The steering handle of a floor sweeper turns 30° each way on a 20 mm shaft, and this part holds the shaft's two flanged acetal bushes in the machine's post, one at each end. The bushes are 23 mm outside, reach 5.5 mm into their seats and have flanges 30 mm across; the post offers a 3 mm steel top sheet and, from 23 to 27 mm below that sheet's outer face, a 4 mm steel web, both cut out to suit. Someone leaning on one grip with 300 N, 160 mm from the axis, tips the shaft with 48 Nm; hired machines see this daily, and 100 are made a year.

The tilt must go into both sheets, so the tube passes through them and is welded to each. It is 30 mm long: level with the top sheet's outer face, and 3 mm past the web so that a fillet weld has an edge to sit on.

The bushes' middles are then 24.5 mm apart and each takes 48 / 0.0245 = 1,960 N, or 18 MPa on 20 x 5.5 mm of acetal. That is acceptable for short leans, though a longer tube would be kinder to the bushes.

The outside is 32 mm, which backs the 30 mm flanges and leaves a 4.5 mm wall to keep the bore round in welding. S235 is turned and the bore reamed to 23 mm for the press fit. The seat is masked when the post is coated.

CAD program (CadQuery, mm):

```python
"""Pivot tube."""

import cadquery as cq

BUSH_SEAT = 23
HUB_D = 32
PIVOT_LENGTH = 30

result = (
    cq.Workplane("XY")
    .circle(HUB_D / 2)
    .circle(BUSH_SEAT / 2)
    .extrude(-PIVOT_LENGTH)
    .edges("%CIRCLE")
    .chamfer(0.5)
)
```
